- Carries a controller board and its cover on the outboard face of a prosthetic shank. Datum: knee axis on that face; x forward, z up, in mm.
- Frame: M3 threads at (-26, -104), (11, -96), (39, -231), (26, -262). Pivot heads stand out at (-40.5, -107), 9.5 across, and at (46, -240), 11 across.
- Board: 90 × 130, centred on (0, -165), its underside 7 off the frame. M3 screws at x = ±41, z = -123 and -217.
- Cover: rim 101 wide at z = -90 and 108 at z = -247, with a 40 wide tail from -275 to -338. M3 screws at (-15.5, -95.5), where its inner face is 20.5 off the frame, and at (±13, -284.5), where it is 5 off.
- Two amplifiers on the board need air. Motor leads enter from behind at (-40, -146), and cables leave down the tail.
- Five a year.

The tray holds a light board at one height and three cover screws at two others, with openings scattered between. Printed in PA12, posts and windows come free, and it insulates the board from the metal frame.

The floor is a 2 mm plate in the cover's outline. Four 7 mm posts lift the board 5 mm off it, which clears the heads of the frame screws, and three 4 mm rests support it away from the posts. Three more posts meet the cover's screw faces. All seven posts take M3 inserts sunk in hot, because screws in printed threads wouldn't stand repeated opening.

Holes of 11 and 12 mm clear the pivot heads. A 16 × 30 mm window lets the motor leads in, and five of 24 × 20 mm save mass and let heat out. A 15 mm slot down the tail leaves the way for the cables.

The part in FreeCAD (millimetres):

```python
"""Board tray. The origin is on the knee axis, 24 mm inboard of the frame's outboard face; x is forward, y inboard and z up."""

import math
import FreeCAD as App
import Part
from FreeCAD import Vector

SIDES = (-1, 1)
CLEAR = {2: 2.2, 2.5: 2.9, 3: 3.4, 4: 4.5, 5: 5.5, 6: 6.6, 10: 10.5}
KNEE_NUT = (46, -240)  # on the shank, from the knee axis
ANKLE_PIVOT = (-40.5, -107)  # on the shank
TRUNNION_HEAD = 11
BODY_HALF = 24
TRAY_SCREWS = [(-26, -104), (11, -96), (39, -231), (26, -262)]
TRAY_OUT = -26
LEDGE_OUT = -46
TAIL_OUT = -30.5
CASE_HALF, CASE_TOP_HALF, CASE_TOP, CASE_WAIST, TAIL_HALF, TAIL_TOP, TAIL_END, CASE_WALL = 54, 50.5, -90, -247, 20, -275, -338, 1.5
CASE_R = 5
CASE_OUTLINE = [(TAIL_HALF, TAIL_END, 1), (TAIL_HALF, TAIL_TOP, 2), (CASE_HALF, CASE_WAIST, CASE_R), (CASE_TOP_HALF, CASE_TOP, CASE_R),
                (-CASE_TOP_HALF, CASE_TOP, CASE_R), (-CASE_HALF, CASE_WAIST, CASE_R), (-TAIL_HALF, TAIL_TOP, 2), (-TAIL_HALF, TAIL_END, 1)]
CASE_SCREWS = [((-15.5, -95.5), LEDGE_OUT), ((-13, -284.5), TAIL_OUT), ((13, -284.5), TAIL_OUT)]  # place, and the face that the head bears on
TRAY_LIGHTENING, TRAY_LIGHTENING_SIZE = [(side * 22, z) for side in SIDES for z in (-176, -203)] + [(22, -146.5)], (24, 20)  # they let the amplifiers' heat out
TAIL_WAY, TRAY_WINDOW, TRAY_WINDOW_SIZE = 15, (-40, -146.5), (16, 30)
POST_D, INSERT_D, INSERT_L = 7, 4, 4
BOARD_Z = -165
BOARD_UNDER = -31
BOARD_SCREWS = [(sx * 41, y) for sx in SIDES for y in (42, -52)]
BOARD_RESTS = [(-20, 46), (20, 46), (0, -61)]


def outline(nodes):
    """A flat face through rounded corners (x, z, radius)."""
    corners = []
    for k, (x, z, r) in enumerate(nodes):
        before, after = nodes[k - 1], nodes[(k + 1) % len(nodes)]
        p = Vector(x, 0, z)
        u = (Vector(before[0], 0, before[1]) - p).normalize()
        v = (Vector(after[0], 0, after[1]) - p).normalize()
        half = u.getAngle(v) / 2
        back = r / math.tan(half)
        middle = p + (u + v).normalize() * (r / math.sin(half) - r)
        corners.append((p + u * back, middle, p + v * back))
    edges = []
    for k, (start, middle, end) in enumerate(corners):
        edges.append(Part.Arc(start, middle, end).toShape())
        edges.append(Part.LineSegment(end, corners[(k + 1) % len(corners)][0]).toShape())
    return Part.Face(Part.Wire(edges))


def oblong(x0, z0, x1, z1, r):
    return outline([(x0, z0, r), (x1, z0, r), (x1, z1, r), (x0, z1, r)])


def disc(x, z, d):
    return Part.Face(Part.Wire([Part.Circle(Vector(x, 0, z), Vector(0, 1, 0), d / 2).toShape()]))


def along_y(face, y0, y1):
    """Extrudes an (x, z) outline."""
    return face.translated(Vector(0, y0, 0)).extrude(Vector(0, y1 - y0, 0))


def on_board(x, y):
    return x, BOARD_Z + y


tray = along_y(outline(CASE_OUTLINE), -BODY_HALF, TRAY_OUT)
added, removed = [], []
posts = [(on_board(*p), BOARD_UNDER) for p in BOARD_SCREWS] + [(place, face + CASE_WALL) for place, face in CASE_SCREWS]
for place, top in posts:
    added.append(along_y(disc(*place, POST_D), TRAY_OUT, top))
    removed.append(along_y(disc(*place, INSERT_D), top, top + INSERT_L + 1.5))
for place in BOARD_RESTS:
    added.append(along_y(disc(*on_board(*place), 4), TRAY_OUT, BOARD_UNDER))

(x, z), (w, h) = TRAY_WINDOW, TRAY_WINDOW_SIZE
openings = [*[disc(*p, CLEAR[3]) for p in TRAY_SCREWS], disc(*ANKLE_PIVOT, 11), disc(*KNEE_NUT, TRUNNION_HEAD + 1),
            oblong(x - w / 2, z - h / 2, x + w / 2, z + h / 2, 5), oblong(-TAIL_WAY / 2, TAIL_END - 5, TAIL_WAY / 2, CASE_WAIST, 3)]
w, h = TRAY_LIGHTENING_SIZE
for x, z in TRAY_LIGHTENING:
    openings.append(oblong(x - w / 2, z - h / 2, x + w / 2, z + h / 2, 5))
removed += [along_y(opening, -BODY_HALF, TRAY_OUT) for opening in openings]

result = tray.multiFuse(added).cut(removed).removeSplitter()
Part.show(result)
```
